- Holds the swivel bearing of a robot's rear caster under its battery tray.
- Datum: swivel axis, heights above the floor, in mm.
- Tray: 2 mm steel, underside at 83, with a 30.3 hole on the axis and four M4 studs pointing down at x ±18, y ±52. Batteries stand on a 0.5 film on the tray, so nothing may rise above 85.
- Bearing: double row, 15 x 24 x 7, pushed in from below.
- Fork: its crown turns at height 76. The 75 mm wheel trails 30 behind the axis.
- Load: 120 N upward at the wheel, so also 3.6 N m of tilt at the bearing. When the robot is lifted, the caster hangs from this part.
- 5 to 40 °C, indoors.
- Quantity: 400 a year.

Between fork and batteries there are only 9 mm for a 7 mm bearing. I therefore let the bearing's boss rise through the tray's hole, flush with its top at 85 mm. The boss is 30 mm across and 8 mm high, with a 1 mm lip over the bearing.

A plate of 50 x 118 x 3.5 mm spreads the load to the studs. They stand 55 mm from the axis, where the wheel's top has curved well down. With load and tilt together, the section across the bore sees about 4.9 N m, or 60 MPa, which 6061-T6 bears easily.

The caster hangs on the bearing's fit, so the seat is bored to 23.972 to 23.982 mm. A tight fit matters because aluminium grows more than the steel ring when warm. The part is milled from below, with seat and holes in one set-up, and the upper boss is cut in soft jaws.

The part in build123d (millimetres):

```python
"""Caster mount. Holds the swivel bearing partly within the tray's thickness, so that the tyre passes 4 under everything."""

from collections import namedtuple
from math import radians, sin, tan
from build123d import *

UNC_4_40 = 2.85
TRAY_Z = 83
TRAY_T = 2
TRAY_TOP = TRAY_Z + TRAY_T
CASTER_X = 181
CASTER_MOUNT, CASTER_HOLES, CASTER_BOSS_D = (50, 118, 3.5), (18, 52), 30
SWIVEL_BEARING, SWIVEL_LIP = (15, 24, 7), 1               # 3802, double row
SWIVEL_GRIP = 0.02
SWIVEL_Z = TRAY_TOP - SWIVEL_LIP - SWIVEL_BEARING[2]
PITCH = {2: 0.4, 2.5: 0.45, UNC_4_40: 0.635, 3: 0.5, 4: 0.7, 6: 1}
CLEAR = {2: 2.4, 2.5: 2.9, 3: 3.4, 4: 4.5, 6: 6.6}
Z = Vector(0, 0, 1)
BOTH = (-1, 1)


def spot(point, way, across=None):
    """A place on a face; its z points out of the work."""
    return Plane(origin=point, z_dir=way, x_dir=across).location


def outline(*corners):
    """A face from corners (x, y) or (x, y, radius)."""
    points, ends = [Vector(*c[:2]) for c in corners], []
    for i, c in enumerate(corners):
        p, r = points[i], c[2] if len(c) > 2 else 0
        a, b = (points[i - 1] - p).normalized(), (points[(i + 1) % len(points)] - p).normalized()
        half = radians(a.get_angle(b)) / 2
        ends.append((p + a * (r / tan(half)), p + (a + b).normalized() * (r / sin(half) - r), p + b * (r / tan(half))) if r else (p,))
    edges = []
    for this, after in zip(ends, ends[1:] + ends[:1]):
        if len(this) == 3:
            edges.append(Edge.make_three_point_arc(*this))
        if (after[0] - this[-1]).length > 1e-6:
            edges.append(Edge.make_line(this[-1], after[0]))
    face = Face(Wire(edges))
    return face if face.normal_at().Z > 0 else -face


def rect(x0, x1, y0, y1, r=0):
    return outline((x0, y0, r), (x1, y0, r), (x1, y1, r), (x0, y1, r))


def around(x, y, w, h, r=0):
    return rect(x - w / 2, x + w / 2, y - h / 2, y + h / 2, r)


def disc(x, y, d):
    return Face(Wire.make_circle(d / 2, Plane((x, y, 0))))


def pad(axis, faces, start, end, mode=Mode.ADD):
    """Extrudes faces along "x" (drawn in y, z), "y" (in x, z), "z" (in x, y) or a plane's normal."""
    plane = {"x": Plane.YZ, "y": Plane.XZ, "z": Plane.XY}[axis] if isinstance(axis, str) else axis
    low, high = sorted((-start, -end) if isinstance(axis, str) and axis == "y" else (start, end))
    faces = [f for shape in (faces if isinstance(faces, list) else [faces]) for f in shape.faces()]
    extrude([f.moved(plane.offset(low).location) for f in faces], high - low, dir=plane.z_dir, mode=mode)


Drilled = namedtuple("Drilled", "at way kind d depth through mouth")
HOLE_TABLE = []                  # every machined hole of the pieces built so far


def drill(spots, d, depth, kind="drill", through=True, mouth=0):
    """Machined holes of kind drill, tap, ream or seat (flat-bottomed); mouth is the diameter of a 90 degree countersink."""
    core = d - PITCH[d] if kind == "tap" else d
    wall = [(mouth / 2, 0), (d / 2, (d - mouth) / 2)] if mouth else [(d / 2, 0)]
    wall.append((d / 2, -depth))
    floor = depth
    if not through and kind != "seat":
        floor = depth + (2 * PITCH[d] if kind == "tap" else 0)
        wall += [(core / 2, -depth), (core / 2, -floor)] if kind == "tap" else []
        floor += 0.3 * core
    tool = Solid.revolve(outline((0, 0), *wall, (0, -floor)).moved(Plane.XZ.location), 360, Axis.Z)
    add([tool.moved(s) for s in spots], mode=Mode.SUBTRACT)
    HOLE_TABLE.extend(Drilled(s.position, s.z_axis.direction, kind, d, depth, through, mouth) for s in spots)


def deeper(spots, by):
    return [s * Pos(0, 0, -by) for s in spots]


def on(frame, spots):
    return [frame * s for s in spots]


CASTER = Pos(CASTER_X, 0, 0)
CASTER_STUDS = [spot((CASTER_X + a * CASTER_HOLES[0], s * CASTER_HOLES[1], TRAY_TOP), -Z) for a in BOTH for s in BOTH]

length, width, t = CASTER_MOUNT
_, outside, depth = SWIVEL_BEARING
with BuildPart() as mount:
    pad("z", around(0, 0, length, width, 6), TRAY_Z - t, TRAY_Z)
    pad("z", disc(0, 0, CASTER_BOSS_D), SWIVEL_Z, TRAY_TOP)
    drill([spot((0, 0, SWIVEL_Z), -Z)], outside - SWIVEL_GRIP, depth, "seat", False, outside + 0.6)   # the tight half of N7, as the housing is aluminium
    drill([spot((0, 0, SWIVEL_Z + depth), -Z)], outside - 3.5, SWIVEL_LIP, "seat")
    drill(on(CASTER.inverse(), deeper(CASTER_STUDS, -TRAY_T - t)), CLEAR[4], t)

result = mount.part
```
